- Closes the drive end of a 1.3 kW servo motor, carries its front bearing and shaft seal, and is its mounting face. 10,000 a year.
- Datum: mounting face, z = 0, rearward positive.
- Machine: 130 mm square face; pilot 110 h7, 6 mm forward; four 9 mm holes on a 145 mm circle at 45°. It must be possible to force the motor off a tight seat.
- Barrel: joint at z = 18.5, register bore 119, four M6 threads on a 138 mm circle from 30°. Outside 126 mm round, with two ribs on each side out to the 130 mm square: on the +x side from y = 27.5 to 39.5 and from −37.5 to −26, the others by quarter turns. Screws enter from the front and stay below the face. O-ring 116 × 1.5.
- Bearing 30 × 62 × 16 from z = 3, clamped from behind by four M3 screws on a 71 mm circle at 45°.
- Seal 30 × 47 × 7, front at z = −6.
- Winding: ring of 84 to 113.2 mm diameter from z = 13.3.
- Loads: 910 N radial at the bearing, 343 N axial, 23.3 N m.
- IP67 at the barrel joint.

The bearing load has to pass from a central hub to the flange, in front of the winding. At 10,000 a year this is a die casting in A380, turned on both sides.

Eight ribs, 3.5 mm thick at the root, tie the hub to the wall. They stop at z = 11, 2.3 mm short of the winding. Two cored rings and small corner cores thin the flange where it would be solid.

The bearing seat ends at z = 18.8, so the ring stands 0.2 mm out and the clamp presses on it rather than on the casting. The spigot has 0.04 mm play in the barrel. Its groove leaves 1.15 mm for the 1.5 mm cord, a 23 % squeeze.

Each M6 head sits in a pocket 7.5 mm deep, open to the edge, and ends 1.5 mm below the mounting face. Two 6 mm holes on the mounting circle are for M6 jacking threads.

The model, in CadQuery:

```python
"""Front bracket."""

import math
import cadquery as cq

FRAME = 130
FRAME_CORNER = 23
FLANGE_T = 12
PILOT_D = 110
PILOT_BAND = 0.035  # h7
PILOT_H = 6
MOUNT_PCD = 145
MOUNT_HOLE = 9
LIFT_ANGLES = (144, 324)  # M6 holes that jack the flange off its seat
STOCK = 0.6  # on cast faces that are machined
DRAFT = 1.2
BOSS_DRAFT = 2.5
CORE_DRAFT = 3.5
FIT = 0.04  # play of a spigot in its register
LEAD_IN = 0.5
GROOVE_W = 2
GROOVE_DEPTH = 1.15
PITCH = {2.5: 0.45, 3: 0.5, 4: 0.7, 5: 0.8, 6: 1, 8: 1.25}
CLEARANCE = {2.5: 2.9, 3: 3.4, 4: 4.5, 5: 5.5, 6: 6.6}
BARREL_Z = 18.5
BARREL_D = 126
BOLT_RIB = (27.5, 39.5)
FIN_RIB = (-37.5, -26)
RIB_ROOT = 48
TIE_PCD = 138
TIE_ANGLE = 30
FRONT_REGISTER = 119
TIE_POCKET_W = 12.5
TIE_POCKET_DEPTH = 7.5
FRONT_SPIGOT_L = 5
FRONT_BEARING = (30, 62, 16)  # 6206
FRONT_BEARING_Z = 3
BEARING_CLAMP = 0.2  # the outer ring stands so far out of its seat, and the plate presses on the narrowest one too
FRONT_HUB_END = FRONT_BEARING_Z + FRONT_BEARING[2] - BEARING_CLAMP
FRONT_HUB_D = 72
SEAL = (30, 47, 7)
SEAL_STOP_D = 43
CLAMP_PCD = 71
CLAMP_BOSS = 7.4
FRONT_RIBS = 8
FLANGE_GROOVES = ((29, 4.6, -1), (59.3, 3.4, 10.2))  # cored rings: radius, width, floor
FLANGE_CORES = ((32, 58, 6.5, 14), (41.5, 51, 6, 8), (60, 45.6, 4.5, 8), (24.5, 60.6, 4, 8), (60.6, 23.5, 4, 8), (49.5, 41.5, 4, 8))  # x, y, diameter, floor
FAR = 100  # beyond every casting


def polar(r, angle):
    return r * math.cos(math.radians(angle)), r * math.sin(math.radians(angle))


def bolt_circle(pcd, count, start=0):
    return [polar(pcd / 2, start + 360 * k / count) for k in range(count)]


def turned(points):
    """A round piece: half its section (r, z), revolved about z."""
    return cq.Workplane("XZ").polyline(points).close().revolve()


def band(r0, r1, z0, z1):
    return turned([(r0, z0), (r1, z0), (r1, z1), (r0, z1)])


def around(body, count):
    """Copies of a body, evenly spaced about z."""
    return cq.Workplane().newObject(
        [s for k in range(count) for s in body.rotate((0, 0, 0), (0, 0, 1), 360 * k / count).vals()]
    )


def drilled_depth(d, thread):
    return thread + 3 * PITCH[d]


def tapped_hole(d, thread):
    """A blind tapped hole down from z = 0: thread, core hole and drill point."""
    core, deep = (d - PITCH[d]) / 2, drilled_depth(d, thread)
    return turned([(0, 1), (d / 2, 1), (d / 2, -thread), (core, -thread), (core, -deep), (0, -deep - 0.6 * core)])


def core_pins(cores, mouth):
    """Tapered cores (x, y, diameter, floor) that rise from z = mouth, in each of the four corners."""
    pins = []
    for x, y, d, floor in cores:
        tip = d / 2 - (floor - mouth) * math.tan(math.radians(CORE_DRAFT))
        pins.append(cq.Solid.makeCone(d / 2, tip, floor - mouth, cq.Vector(x, y, mouth)))
    return around(cq.Workplane().newObject(pins), 4)


MOUNT_HOLES = bolt_circle(MOUNT_PCD, 4, 45)
LIFT_HOLES = [polar(MOUNT_PCD / 2, a) for a in LIFT_ANGLES]
TIE_HOLES = bolt_circle(TIE_PCD, 4, TIE_ANGLE)
CLAMP_HOLES = bolt_circle(CLAMP_PCD, 4, 45)
SCREW_THREAD = {"power": 6, "brake": 6.5, "encoder": 4.1, "cap": 7.5, "base": 6, "post": 5.5, "clamp": 9}
FRONT_SPIGOT_R = (FRONT_REGISTER - FIT) / 2
FRONT_SPIGOT_END = BARREL_Z + FRONT_SPIGOT_L
FRONT_GROOVE = (FRONT_REGISTER / 2 - GROOVE_DEPTH, BARREL_Z + 1.2)
SEAL_FLOOR = SEAL[2] - PILOT_H
PILOT_R = (PILOT_D - PILOT_BAND / 2) / 2
FRONT_PILOT = [(PILOT_R - LEAD_IN, -PILOT_H), (PILOT_R, LEAD_IN - PILOT_H), (PILOT_R, 0)]
FRONT_SPIGOT = [(FRONT_SPIGOT_R - LEAD_IN, FRONT_SPIGOT_END), (FRONT_SPIGOT_R, FRONT_SPIGOT_END - LEAD_IN), (FRONT_SPIGOT_R, BARREL_Z)]
FRONT_SEAL_BORE = [(SEAL[1] / 2 + 0.3, -PILOT_H), (SEAL[1] / 2, 0.8 - PILOT_H), (SEAL[1] / 2, SEAL_FLOOR), (SEAL_STOP_D / 2, SEAL_FLOOR), (SEAL_STOP_D / 2, FRONT_BEARING_Z)]
FRONT_BEARING_BORE = [(FRONT_BEARING[1] / 2 + LEAD_IN, FRONT_HUB_END), (FRONT_BEARING[1] / 2, FRONT_HUB_END - LEAD_IN), (FRONT_BEARING[1] / 2, FRONT_BEARING_Z)]


def flange_pockets():
    """The pockets for the front tie screws, open to the flange's face and edge, and the coring that keeps its walls even."""
    x, y = TIE_HOLES[0]
    slot = (
        cq.Workplane(origin=(x + TIE_POCKET_W / 2, y, -STOCK))
        .slot2D(2 * TIE_POCKET_W, TIE_POCKET_W)
        .extrude(TIE_POCKET_DEPTH + STOCK, taper=CORE_DRAFT)
    )
    grooves = []
    for (r, width, floor), mouth in zip(FLANGE_GROOVES, (-PILOT_H - STOCK, -STOCK)):
        tip = width / 2 - (floor - mouth) * math.tan(math.radians(CORE_DRAFT))
        groove = turned([(r - width / 2, mouth), (r + width / 2, mouth), (r + tip, floor), (r - tip, floor)])
        grooves.append(groove.faces(">Z").edges().fillet(0.8))
    pins = core_pins([*FLANGE_CORES, (x, y, CLEARANCE[6] + 0.5, BARREL_Z + STOCK), (*LIFT_HOLES[0], 4.4, 8)], -STOCK)
    return grooves[0].union(grooves[1]).union(around(slot, 4)).union(pins)


def front_room():
    """Room for the coil ends, between the ribs that carry the bearing hub."""
    mouth = FRONT_SPIGOT_END + STOCK
    inner = FRONT_HUB_D / 2 + 1
    room = (
        turned([(FRONT_HUB_D / 2, mouth), (inner, -1), (50.5, -1), (51, 2), (55.3, 6), (56.9, 14), (57.2, mouth)])
        .edges("%CIRCLE")
        .filter(lambda e: min(abs(e.radius() - inner), abs(e.radius() - 55.3)) < 1e-4)
        .fillet(2)
        .edges("%CIRCLE")
        .filter(lambda e: abs(e.radius() - 50.5) < 1e-4)
        .fillet(1.5)
    )
    rib = cq.Workplane(origin=(46, 0, -2)).rect(24, 3.6).extrude(13, taper=BOSS_DRAFT)
    room = room.cut(around(rib, FRONT_RIBS))
    for x, y in CLAMP_HOLES:  # bosses for the bearing plate's screws
        boss = cq.Solid.makeCone(CLAMP_BOSS / 2 + 0.6, CLAMP_BOSS / 2, mouth + 2, cq.Vector(x, y, -2))
        room = room.cut(cq.Workplane(obj=boss))
    return room


def front_casting():
    rear, spigot, hub = BARREL_Z + STOCK, FRONT_SPIGOT_END + STOCK, FRONT_HUB_END + STOCK
    pilot, seat, seal, stop = PILOT_D / 2 + STOCK, FRONT_BEARING[1] / 2, SEAL[1] / 2, SEAL_STOP_D / 2
    casting = (
        cq.Workplane(origin=(0, 0, -STOCK))
        .placeSketch(cq.Sketch().rect(FRAME, FRAME).vertices().fillet(FRAME_CORNER))
        .extrude(FLANGE_T + STOCK, taper=DRAFT)
    )
    edge = FRAME / 2 - (FLANGE_T + STOCK) * math.tan(math.radians(DRAFT))
    for y0, y1 in (BOLT_RIB, FIN_RIB):  # the barrel's ribs run on to the flange
        rib = (
            cq.Workplane(origin=(RIB_ROOT, y0, FLANGE_T))
            .rect(edge - RIB_ROOT, y1 - y0, centered=False)
            .extrude(rear - FLANGE_T, taper=DRAFT)
        )
        casting = casting.union(around(rib, 4))
    casting = casting.union(turned([
        (0, -PILOT_H - STOCK), (pilot - 0.2, -PILOT_H - STOCK), (pilot + 0.1, -STOCK), (pilot, FLANGE_T), (BARREL_D / 2, FLANGE_T), (BARREL_D / 2 - 0.25, rear),
        (FRONT_SPIGOT_R + STOCK + 0.1, rear), (FRONT_SPIGOT_R + STOCK - 0.1, spigot), (45, spigot), (45, hub), (0, hub),
    ]))
    casting = casting.cut(front_room())
    casting = casting.cut(turned([
        (0, -PILOT_H - STOCK), (seal - 0.3, -PILOT_H - STOCK), (seal - 0.8, SEAL_FLOOR - STOCK), (stop - 0.3, SEAL_FLOOR - STOCK), (stop - 0.6, FRONT_BEARING_Z + STOCK),
        (seat - 1, FRONT_BEARING_Z + STOCK), (seat - 0.25, hub), (0, hub),
    ]))
    casting = casting.cut(flange_pockets())
    for x, y in MOUNT_HOLES:  # cored, and drilled out later
        core = cq.Solid.makeCone(MOUNT_HOLE / 2 - 0.9, MOUNT_HOLE / 2 - 0.25, FLANGE_T + STOCK, cq.Vector(x, y, -STOCK))
        casting = casting.cut(cq.Workplane(obj=core))
    return casting


bracket = (
    front_casting()
    .cut(turned([(0, -10), (0, -PILOT_H), *FRONT_PILOT, (FAR, 0), (FAR, -10)]))
    .cut(turned([(0, 30), (0, FRONT_HUB_END), (45, FRONT_HUB_END), (45, FRONT_SPIGOT_END), *FRONT_SPIGOT, (FAR, BARREL_Z), (FAR, 30)]))
    .cut(turned([(0, -PILOT_H), *FRONT_SEAL_BORE, *FRONT_BEARING_BORE[::-1], (0, FRONT_HUB_END)]))
    .cut(band(FRONT_GROOVE[0], 60, FRONT_GROOVE[1], FRONT_GROOVE[1] + GROOVE_W))
)
for x, y in CLAMP_HOLES:
    bracket = bracket.cut(tapped_hole(3, SCREW_THREAD["clamp"]).translate((x, y, FRONT_HUB_END)))
for places, d in ((MOUNT_HOLES, MOUNT_HOLE), (TIE_HOLES, CLEARANCE[6]), (LIFT_HOLES, 6)):
    bracket = bracket.cut(cq.Workplane().pushPoints(places).circle(d / 2).extrude(BARREL_Z))

result = bracket
```
